- Spacer that ties the two side rails of a belt conveyor into a ladder and keeps them parallel, so that the belt's edges stay in the rails' grooves.
- Datum: the plane of the roller axes, halfway between the rails.
- The rails' inner faces are 350 mm apart. A 1.5 mm tab of the belt's bed lies between each rail and the member's end.
- Each rail has two 6.6 mm holes in the datum plane, 36 mm apart along the rail. The screw heads seat 12.75 mm from the rail's inner face.
- Room: the bed's underside is 38.5 mm above the plane, the returning belt 40 mm below.
- A sideways push of 250 N on the frame, with members 460 mm apart, skews each joint with 250 x 0.46 / 2 = 58 N m, the bed's help left out.
- Dry halls. Six per machine, 1,800 a year.

At 1,800 pieces of 347 mm, a year's need is 625 m of one section. That pays for an extrusion die, and the die forms the screw ports too. Each piece is then only sawn and tapped. The length is the 350 mm between the rails less the two 1.5 mm tabs.

The section is a 50 x 20 mm box with 2.5 mm walls. Its width lets the two ports stand 36 mm apart, so a skew of 58 N m puts 58 / 0.036 = 1.6 kN on a screw. A single central screw would have only the 25 mm to the box's edge as its lever, which makes 58 / 0.025 = 2.3 kN, and the member could turn about it.

The ports are 11 mm bosses joined to the narrow walls, with 5 mm cores tapped M6 for 20 mm. An M6 x 30 screw enters 15.7 mm. At 20 mm high, the box stays 28 mm clear of the bed and 30 mm clear of the returning belt.

The model, in CadQuery:

```python
"""Cross member."""

import cadquery as cq

HALF = 200  # middle to the outer face of a rail
RAIL_W = 25
INNER = HALF - RAIL_W
WALL = 2.5  # of all extrusions
PORT_TAP = 20
BED_T = 1.5
CROSS_W, CROSS_H, CROSS_PORTS = 50, 20, 36
SIDES = (-1, 1)  # near, far


def port_section(w, h, ports, length):
    """A hollow bar with M6 screw ports against its walls."""
    cavity = (
        cq.Workplane("XZ")
        .rect(w - 2 * WALL, h - 2 * WALL)
        .extrude(length / 2, both=True)
        .edges("|Y")
        .fillet(1)
    )
    bosses = (
        cq.Workplane("XZ")
        .pushPoints(ports)
        .circle((5 + 2 * WALL + 1) / 2)
        .extrude(length / 2, both=True)
    )
    bores = (
        cq.Workplane("XZ")
        .pushPoints(ports)
        .circle(5 / 2)
        .extrude(length / 2, both=True)
    )
    return (
        cq.Workplane("XZ")
        .rect(w, h)
        .extrude(length / 2, both=True)
        .edges("|Y")
        .fillet(2)
        .cut(cavity)
        .union(bosses)
        .cut(bores)
    )


ports = [(s * CROSS_PORTS / 2, 0) for s in SIDES]
length = 2 * (INNER - BED_T)

bar = port_section(CROSS_W, CROSS_H, ports, length)
for s in SIDES:
    taps = (
        cq.Workplane("XZ", origin=(0, s * length / 2, 0))
        .pushPoints(ports)
        .circle(6 / 2)
        .extrude(s * PORT_TAP)
    )
    bar = bar.cut(taps)

result = bar
```
